- A water cylinder that works a toy gripper, mounted in either of two ways.
- All positions are from the bore axis.
- Mounting 1: it rocks in a single strip, 4.5 mm thick, in a hole of 4.7 mm clear width. The pivot axis crosses the flange 11.25 mm to one side. Nothing stands on the other side to hold it in, and pupils fit it without tools.
- Mounting 2: two 4.9 mm dowels are pressed in at −11.25 mm, 15 mm apart, and one 4.8 mm bolt passes at +11.25 mm, level with one of them.
- Piston: rubber seal 9.3 mm across its free ribs, 70 mm stroke, kept in by two 3.5 mm tapping screws at ±7.8 mm.
- Soft tube of 4.8 mm outside and 3.2 mm inside, locked by a similar screw.
- Pressure 3.1 bar, suction 0.9 bar; dyed water, to be seen.
- 20,000 a year.

Mounting 1 asks for a pivot that holds itself in. Each side of the flange has a 4.5 mm peg, split by a 1.6 mm slot. Its barbed halves close through the strip's hole and spring out 0.3 mm behind it. Polypropylene suits such a snap, and it is clear.

For mounting 2 the flange has four toothed holes, at ±11.25 by ±7.5 mm, which grip the dowels and take the bolt.

The bore is 9 mm with 0.03° of taper, since the seal has only 0.15 mm of squeeze. The wall is 0.8 mm at the closed end: 0.31 × 4.5 / 0.8 gives under 2 MPa.

The barrel's end is only 10.6 mm across, so the nozzle sits 3 mm off centre. That leaves room for the lock screw's boss within the barrel's outline. The part is injection moulded, and the nozzle's barb, 0.2 mm deep, has to spring out of the tool.

The part in FreeCAD (millimetres):

```python
"""Small barrel."""

import math
import FreeCAD as App
import Part
from FreeCAD import Vector

PITCH = 7.5
HOLE_D = 5.2
TEETH, TOOTH_W, TOOTH_TIP_D = 6, 1.3, 4.7  # the teeth are crush ribs, 0.2 tight on a dowel
LEAD_IN_D = 5.8
LEAD_IN = 0.7
DRAFT, PIN_DRAFT = 1, 0.55  # degrees
STRIP_T = 4.5
FLANGE_W, FLANGE_T, FLANGE_R, FLANGE_WEB, FLANGE_RIM = 30, 7, 2.5, 1.5, 1
HOLE_BOSS_D, LOCK_BOSS_D, PILOT_D = 7.2, 5.1, 2.8
PEG_D = 4.5
PEG_L = 7.5
PEG_SLIT, PEG_SLIT_L, PEG_BARB, PEG_BARB_AT, PEG_TIP_D = 1.6, 6.5, 0.45, STRIP_T + 0.3, 3  # a small barrel's split pegs snap behind a strip
BARREL_FLOOR = 1.5  # the end wall: as in a syringe, the seal lands on it to end the stroke and drive out the air
BORE_DRAFT, SEAL_LEAD_IN = 0.03, 0.3  # as in a syringe, the bore comes to size off a polished core
BARREL_DRAFT = 0.52  # the wall thickens toward the flange, so that it leaves the cavity
TUBE_D = 4.8
SHROUD_GAP, SHROUD_T = 0.8, 0.9  # the gap takes the tube as it swells on the nozzle, and leaves 1 mm of steel in the mould
LOCK_OFFSET, LOCK_BOSS_L, LOCK_HOLE_L = 5.6, 12.8, 13.3
LOCK_GAP = 0.45  # the lock screw's head squeezes the tube's stretched 0.7 wall to this against the nozzle's tip
NOZZLE_D, NOZZLE_BORE, NOZZLE_L = 4.4, 1.8, LOCK_BOSS_L - LOCK_GAP
BARB_D, BARB_L, BARB_BACK, NOZZLE_TIP_D = 4.6, 2, 0.35, 3.9  # the barb stretches the tube's bore by 44% and seals on its crest
SMALL = dict(bore=9, outside=10.6, length=85, flange_l=36, holes_x=1.5 * PITCH, retainer=7.8, boss=7, nozzle_x=-3)  # 4.5 ml
X, Y, Z = Vector(1, 0, 0), Vector(0, 1, 0), Vector(0, 0, 1)


def slope(length, angle=PIN_DRAFT):
    return length * math.tan(math.radians(angle))


def rounded_rectangle(length, width, radius, z):
    """A wire round the Z axis, at height z."""
    x, y = length / 2 - radius, width / 2 - radius
    centres = [(x, y), (-x, y), (-x, -y), (x, -y)]
    arcs = [Part.makeCircle(radius, Vector(cx, cy, z), Z, 90 * i, 90 * i + 90) for i, (cx, cy) in enumerate(centres)]
    edges = []
    for arc, following in zip(arcs, arcs[1:] + arcs[:1]):
        edges += [arc, Part.makeLine(arc.Vertexes[-1].Point, following.Vertexes[0].Point)]
    return Part.Wire(edges)


def ridge(length, foot, crest, height):
    """A drafted ridge that runs from the origin along +X."""
    profile = Part.makePolygon([Vector(0, -foot / 2, 0), Vector(0, foot / 2, 0), Vector(0, crest / 2, height),
                                Vector(0, -crest / 2, height), Vector(0, -foot / 2, 0)])
    return Part.Face(profile).extrude(X * length)


def toothed_hole(depth):
    """The room of one toothed hole, up from the origin: six teeth between drafted grooves, and a lead-in at each mouth."""
    root, tip, mouth = HOLE_D / 2, TOOTH_TIP_D / 2, LEAD_IN_D / 2
    half = depth / 2
    tooth = ridge(root, TOOTH_W - 2 * slope(half), TOOTH_W, half).translated(Vector(root / 2, 0, 0))
    teeth = [tooth.rotated(Vector(), Z, (180 + 360 * i) / TEETH) for i in range(TEETH)]
    grooves = Part.makeCone(root, root - slope(half), half).cut(teeth)
    room = grooves.fuse([
        Part.makeCylinder(tip, half),
        Part.makeCone(mouth, mouth - LEAD_IN, LEAD_IN),
        # the teeth grip over a strip's thickness, and ease off beyond it
        Part.makeCone(tip + slope((depth - STRIP_T) / 2), tip, (depth - STRIP_T) / 2),
    ])
    return room.fuse(room.rotated(Vector(0, 0, half), X, 180)).removeSplitter()


def split_peg():
    """A peg that holds a barrel in one strip alone: its two barbed halves close on the way through the hole, and spring out behind it."""
    peg = Part.makeCylinder(PEG_D / 2, PEG_BARB_AT + FLANGE_RIM / 2, Vector(0, 0, -FLANGE_RIM / 2))
    peg = peg.fuse([Part.makeCone(PEG_D / 2, PEG_TIP_D / 2, PEG_L - PEG_BARB_AT, Vector(x, 0, PEG_BARB_AT))
                    for x in (-PEG_BARB, PEG_BARB)])
    slit = Part.makeBox(PEG_SLIT, 2 * PEG_D, 2 * PEG_SLIT_L, Vector(-PEG_SLIT / 2, -PEG_D, PEG_L - PEG_SLIT_L))
    return peg.cut(slit).removeSplitter()


size = SMALL
side_peg = split_peg()

length, radius, tip = size["flange_l"], size["bore"] / 2, size["outside"] / 2
end, depth = size["length"], size["length"] - BARREL_FLOOR
holes = [(x, y) for x in (-size["holes_x"], size["holes_x"]) for y in (-PITCH, PITCH)]
retainers = [(-size["retainer"], 0), (size["retainer"], 0)]
nozzle_x, lock_x = size["nozzle_x"], size["nozzle_x"] + LOCK_OFFSET

inset = slope(FLANGE_T / 2, DRAFT)
flange = Part.makeLoft([
    rounded_rectangle(length - 2 * inset, FLANGE_W - 2 * inset, FLANGE_R - inset, 0),
    rounded_rectangle(length, FLANGE_W, FLANGE_R, FLANGE_T / 2),
    rounded_rectangle(length - 2 * inset, FLANGE_W - 2 * inset, FLANGE_R - inset, FLANGE_T),
], True, True)

# pockets between the rim and the ribs
pocket_l, pocket_w, pocket_r = length - 2 * FLANGE_RIM, FLANGE_W - 2 * FLANGE_RIM, FLANGE_R - FLANGE_RIM
pocket_depth = FLANGE_T - FLANGE_WEB
inset = slope(pocket_depth)
pockets = Part.makeLoft([
    rounded_rectangle(pocket_l - 2 * inset, pocket_w - 2 * inset, pocket_r - inset, FLANGE_WEB),
    rounded_rectangle(pocket_l, pocket_w, pocket_r, FLANGE_T),
], True, True)
rib = ridge(length, FLANGE_RIM + 2 * inset, FLANGE_RIM, pocket_depth)
ribs = [rib.rotated(Vector(), Z, 90).translated(Vector(x, -length / 2, FLANGE_WEB))
        for x in (-size["holes_x"], size["holes_x"])]
ribs += [rib.rotated(Vector(), Z, 0 if x > 0 else 180).translated(Vector(x, y, FLANGE_WEB)) for x, y in holes]
for r in ribs:
    pockets = pockets.cut(r)
body = flange.cut(pockets)

added = []
for spots, across in ((holes, HOLE_BOSS_D), (retainers, size["boss"])):
    for x, y in spots:
        added.append(Part.makeCone(across / 2 + slope(FLANGE_T), across / 2, FLANGE_T, Vector(x, y, 0)))
added.append(Part.makeCone(tip + slope(end, BARREL_DRAFT), tip, end))

# a half shroud round the nozzle
inset = slope(NOZZLE_L)
inner = TUBE_D / 2 + SHROUD_GAP
outer = inner + SHROUD_T
base = Vector(nozzle_x, 0, end)
shroud = Part.makeCone(outer, outer - inset, NOZZLE_L, base).cut(Part.makeCone(inner, inner + inset, NOZZLE_L, base))
open_side = Part.makePolygon([base + Vector(x, -TUBE_D, z) for x, z in (
    (-TUBE_D, 0), (0, 0), (inset, NOZZLE_L), (-TUBE_D, NOZZLE_L), (-TUBE_D, 0))])
added.append(shroud.cut(Part.Face(open_side).extrude(Y * (2 * TUBE_D))))

# the nozzle and its barb
crest = NOZZLE_L - BARB_L
profile = Part.makePolygon([base + Vector(x, 0, z) for x, z in (
    (0, 0), (NOZZLE_D / 2, 0), (NOZZLE_D / 2 - slope(crest), crest - BARB_BACK), (BARB_D / 2, crest),
    (NOZZLE_TIP_D / 2, NOZZLE_L), (0, NOZZLE_L), (0, 0))])
added.append(Part.Face(profile).revolve(base, Z, 360))

added.append(Part.makeCone(LOCK_BOSS_D / 2 + slope(LOCK_BOSS_L), LOCK_BOSS_D / 2, LOCK_BOSS_L, Vector(lock_x, 0, end)))
for way in (1, -1):
    place = App.Placement(Vector(-size["holes_x"], way * FLANGE_W / 2, FLANGE_T / 2), App.Rotation(X, -90 * way))
    added.append(side_peg.transformed(place.toMatrix()))
for shape in added:
    body = body.fuse(shape)
body = body.removeSplitter()

taper = slope(depth / 2, BORE_DRAFT)
removed = [
    Part.makeCone(radius + taper, radius - taper, depth),
    Part.makeCone(radius + SEAL_LEAD_IN, radius - SEAL_LEAD_IN, 1.5),
    Part.makeCone(NOZZLE_BORE / 2, NOZZLE_BORE / 2 + slope(BARREL_FLOOR + NOZZLE_L), BARREL_FLOOR + NOZZLE_L + 0.1,
                  Vector(nozzle_x, 0, depth)),
    Part.makeCone(PILOT_D / 2 - slope(LOCK_HOLE_L), PILOT_D / 2, LOCK_HOLE_L,
                  Vector(lock_x, 0, end + LOCK_BOSS_L - LOCK_HOLE_L)),
]
for x, y in retainers:
    removed.append(Part.makeCone(PILOT_D / 2, PILOT_D / 2 - slope(FLANGE_T), FLANGE_T, Vector(x, y, 0)))
hole = toothed_hole(FLANGE_T)
for x, y in holes:
    removed.append(hole.translated(Vector(x, y, 0)))
for shape in removed:
    body = body.cut(shape)

result = body.removeSplitter()
Part.show(result)
```
